On a gauge for armatures, a V support slides up and down in a carriage and hangs on a jack screw. Once its height is set, this part locks it by pressing sideways on its tongue. The operator works it by hand, without a tool, with about 40 N at the rim.

Distances count inward from the carriage's outer side. The hole is 6.6 mm in diameter for the first 8 mm, then M6 up to 21 mm, where the tongue begins. The tongue has an upright groove 6.2 mm wide, whose floor is at 22.5 mm. The lock's tip must stay in that groove when it is eased by half a turn, since the groove's ends limit the support's travel.

A bar passes above; at its lowest it is 34 mm higher than the hole's axis. Copper dust and oily fingers are normal. One per gauge, 60 a year.

Fingers alone have to lock the support, so this is a thumb screw with a 28 mm head, 8 mm thick. With 40 N at the rim it gets 40 x 14 = 560 N mm and presses with 560 / (0.2 x 6) = 470 N. That is enough to take up the guide's play; the weight hangs on the jack screw.

The rim has a straight knurl: 88 grooves at 1 mm pitch, 0.4 mm deep, which run out in the chamfers. A smooth rim wouldn't give the fingers those 40 N. With oil on it, at a friction of about 0.1, thumb and finger would have to pinch with 40 / (2 x 0.1) = 200 N, about twice what a strong hand can. In the grooves the skin bears on flanks at 45 degrees, which hold it even when oily. If only a third of the pinch lands on them, 40 / (2 x 0.33) = about 60 N is enough.

It is turned in one piece from 303 stainless, which bare hands won't rust.

The M6 stud is 23.5 mm long up to a 12 mm hub. With the tip on the groove's floor at 22.5 mm, the hub stays 1 mm off the carriage, so the force goes into the tongue. The hub also holds the head 6.5 mm clear, for the fingers. Half a turn back moves the tip 0.5 mm, still inside the groove.

Next to the hub the stud is relieved to 4.4 mm, below the thread's root, so the threading tool can run out.

The model, in CadQuery:

```python
"""V knob. M6 thumb screw; the origin is its tip."""

import cadquery as cq

V_KNOB_D, V_KNOB_T, V_KNOB_L, V_KNOB_STUD = 28, 8, 37, 23.5
KNURL_GROOVES, KNURL_DEPTH = 88, 0.4  # straight, 1 mm pitch, for oily fingers


def turned(points):
    """Revolves an outline of (radius, z) about z."""
    return cq.Workplane("XZ").polyline(points).close().revolve(360, (0, 0, 0), (0, 1, 0))


under = V_KNOB_L - V_KNOB_T
knob = (
    cq.Workplane("XY", origin=(0, 0, under))
    .circle(V_KNOB_D / 2)
    .extrude(V_KNOB_T)
    .edges("%CIRCLE")
    .chamfer(0.8)
)
knurl = (
    cq.Workplane("XY", origin=(0, 0, under))
    .polarArray(V_KNOB_D / 2, 180 / KNURL_GROOVES, 360, KNURL_GROOVES)
    .polygon(4, 2 * KNURL_DEPTH)  # a corner points inward and cuts a 90 degree groove
    .extrude(V_KNOB_T)
)
knob = knob.cut(knurl)
knob = knob.union(
    turned([(0, 0), (2.3, 0), (3, 0.7), (3, V_KNOB_STUD - 2.5), (2.2, V_KNOB_STUD - 2.5), (2.2, V_KNOB_STUD), (6, V_KNOB_STUD), (6, under), (0, under)])
)

result = knob
```
